- Keeps a ball-seated probe shoe from dropping out of its sleeve when the robot lifts it off a stud.
- Datum: the middle of the shoe's ball, with depth measured downward.
- The sleeve ends in a flat face at depth 5 mm, 44 mm in diameter. It has three pilot holes for 2.9 mm tapping screws on an 18 mm radius, at 90°, 210° and 330°.
- The shoe's ball is 30 mm in diameter and runs into a 26 mm cylinder below. The shoe tilts 4° every way and must stay free when it is pressed home.
- Load: only the shoe and probe, about 3 N in a knock. The working force goes into the sleeve.
- It gets wet with couplant.
- Yearly need: 10.

The bore decides this part. At the sleeve's face the ball measures 2 x √(15² − 5²) = 28.3 mm, and at its equator 30 mm. A bore of 28.6 mm therefore clears the ball when the shoe is pressed home, yet catches it 0.7 mm a side when it hangs. The shoe drops about 0.5 mm before it is caught.

With 3 N to carry, 2 mm sheet is ample. At its lower face the tilted cylinder reaches 13.5 mm from the axis, inside the bore's 14.3 mm, so the full 4° stays free.

It is a flat ring, laser-cut from 5052, 44 mm outside to match the sleeve, with three 3.2 mm screw holes. It is tumbled and powder-coated against the couplant, with the bore masked: the ball has only 0.16 mm a side there when it is pressed home, and a coat of about 0.08 mm would take half of that. The screw holes leave up to 0.15 mm of play, so the ring is centred round the pressed-home ball before its screws are tightened.

The model, in FreeCAD:

```python
"""Probe keeper. Z points up along the sleeve's axis: z = 0 is the lower face, 7 mm below the middle of the ball, and z = 2 lies on the sleeve."""

import math
import FreeCAD as App
import Part
from FreeCAD import Vector

SHEET = 2
SLEEVE_HEAD = 44
KEEPER_BORE = 28.6
KEEPER_SCREW_R = 18


def sin(degrees):
    return math.sin(math.radians(degrees))


def cos(degrees):
    return math.cos(math.radians(degrees))


def holes(points, d, thickness=SHEET):
    return [Part.makeCylinder(d / 2, thickness + 2, Vector(x, y, -1)) for x, y in points]


KEEPER_SCREWS = [(KEEPER_SCREW_R * cos(a), KEEPER_SCREW_R * sin(a)) for a in (90, 210, 330)]

keeper = Part.makeCylinder(SLEEVE_HEAD / 2, SHEET)
result = keeper.cut(holes([(0, 0)], KEEPER_BORE) + holes(KEEPER_SCREWS, 3.2))
Part.show(result)
```
